- Carries a microscope stage up and down: 20 N, centred some 80 mm in front of the rails.
- Datum, mm: x back from the optical axis, z up from the bench, stage in focus, symmetrical about y 0.
- Stage bracket: on x 70, four M4 at y ±20, z 108 and 143.
- Two roller rails, 8.3 wide, 75 long: on x 105.5, inner sides at y ±7, z 88 to 163; M3 at y ±10.5, z 100.5, 125.5 and 150.5.
- Their fixed mates, to be cleared: from x 105.5 back, y ±16.7 to ±25, z 76 to 151, in a guide that starts at x 114 between them and at x 106 outside them, z 76 to 176.
- Rack, 12 wide: back at x 82.75, z 43.5 to 92; M3 at z 49 and 86.5. Forced, it pushes with 150 N.
- Travel: 24.2 down, until it lands on 17.6 mm bushes with their axis at x 95, z 57; 0.8 up, to a screw ending at x 110, z 163.8.
- Room: y ±30.
- 3,000 a year.

Bracket in front, rails behind and a constant width between them make this a length of hollow 6063-T6 extrusion, 123 mm long. Only the front, the rail seats and the step for the rack are milled.

The front wall is 12.75 mm thick: an M4 thread 9.5 mm deep, with its drill point, ends at 11.9. The side walls are 5 mm. Behind the 42 x 15.25 mm hollow, 7.5 mm of metal gives the rails' M3 screws their thread.

Below z 90 the whole rear is cut away. What remains is the front wall, whose back carries the rack and leaves room for the pinion. The step's edge is also the lower stop: 90 - 24.2 = 65.8, the top of the bushes (57 + 8.8). A 14 mm wide tongue between the rails reaches back to x 113, where its top meets the upper stop screw.

The model, in FreeCAD:

```python
"""Focus slide."""

import FreeCAD as App
import Part
from FreeCAD import Vector

BACK = Vector(1, 0, 0)
FRONT = Vector(-1, 0, 0)
SIDES = (1, -1)
COARSE = {2: 0.4, 2.5: 0.45, 3: 0.5, 4: 0.7, 5: 0.8, 6: 1}  # ISO metric pitches
MODULE = 0.5


def both(half):
    """A closed outline from the half with a positive second coordinate."""
    return [*half, *((u, -v) for u, v in reversed(half)), half[0]]


def drill(piece, holes):
    """Cuts tapped holes in the piece; blind ones end in the drill's point."""
    tools = []
    for at, along, d, depth, blind in holes:
        length = depth + (1 if blind else 2)
        tools.append(Part.makeCylinder(d / 2, length, at - along, along))
        if blind:
            core, deep = d - COARSE[d], depth + 2 * COARSE[d]
            tools.append(Part.makeCylinder(core / 2, deep, at, along))
            tools.append(Part.makeCone(core / 2, 0, 0.3 * core, at + along * deep, along))
    return piece.cut(tools)


FOCUS_X = 95
FOCUS_Z = 57
FOCUS_TEETH = 27
FOCUS_R = MODULE * FOCUS_TEETH / 2
FOCUS_RANGE = (-24.2, 0.8)
SLIDE_X, SLIDE_Y = 70, 26
TONGUE_X = FOCUS_X - FOCUS_R + MODULE - 6
SLIDE_Z = (40, 163)
SLIDE_STEP = FOCUS_Z + 8.8 - FOCUS_RANGE[0]
RAIL_X = (105.5, 113.5)
RAIL_Y = (7, 25)
RAIL_W = 8.3
RAIL_L = 75
RAIL_PITCH = 25
RAIL_HOLE = 3.5
RAIL_PLACES = (-RAIL_PITCH, 0, RAIL_PITCH)
MOVING_Z = SLIDE_Z[1] - RAIL_L / 2
RELIEF = 0.5
SLIDE_SECTION = both([
    (SLIDE_X, SLIDE_Y),
    (RAIL_X[0] - RELIEF, SLIDE_Y),
    (RAIL_X[0] - RELIEF, RAIL_Y[0] + RAIL_W),
    (RAIL_X[0], RAIL_Y[0] + RAIL_W),
    (RAIL_X[0], RAIL_Y[0]),
    (RAIL_X[1] - RELIEF, RAIL_Y[0]),
])
VOID_X, VOID_Y, VOID_R = (TONGUE_X, 98), 21, 3

FOCUS_RACK_SCREWS = (-8, 29.5)
BRACKET_HOLES = [(Vector(SLIDE_X, s * 20, z), BACK, 4, 9.5, True) for z in (108, 143) for s in SIDES]
FOCUS_RACK_HOLES = [(Vector(TONGUE_X, 0, FOCUS_Z + x), FRONT, 3, 6.5, True) for x in FOCUS_RACK_SCREWS]
MOVING_RAIL_HOLES = [
    (Vector(RAIL_X[0], s * (RAIL_Y[0] + RAIL_HOLE), MOVING_Z + z), FRONT, 3, RAIL_X[0] - VOID_X[1], False)
    for z in RAIL_PLACES for s in SIDES
]
SLIDE_HOLES = [*BRACKET_HOLES, *FOCUS_RACK_HOLES, *MOVING_RAIL_HOLES]

height = SLIDE_Z[1] - SLIDE_Z[0]
section = Part.Face(Part.makePolygon([Vector(x, y, SLIDE_Z[0]) for x, y in SLIDE_SECTION]))
slide = section.extrude(Vector(0, 0, height))

void = Part.makeBox(VOID_X[1] - VOID_X[0], 2 * VOID_Y, height + 2, Vector(VOID_X[0], -VOID_Y, SLIDE_Z[0] - 1))
upright = [e for e in void.Edges if e.BoundBox.ZLength > height]
void = void.makeFillet(VOID_R, upright)
slide = slide.cut(void)

step = Part.makeBox(120 - TONGUE_X, 60, SLIDE_STEP, Vector(TONGUE_X, -30, 0))
slide = slide.cut(step).removeSplitter()
slide = drill(slide, SLIDE_HOLES).removeSplitter()

result = slide
Part.show(result)
```
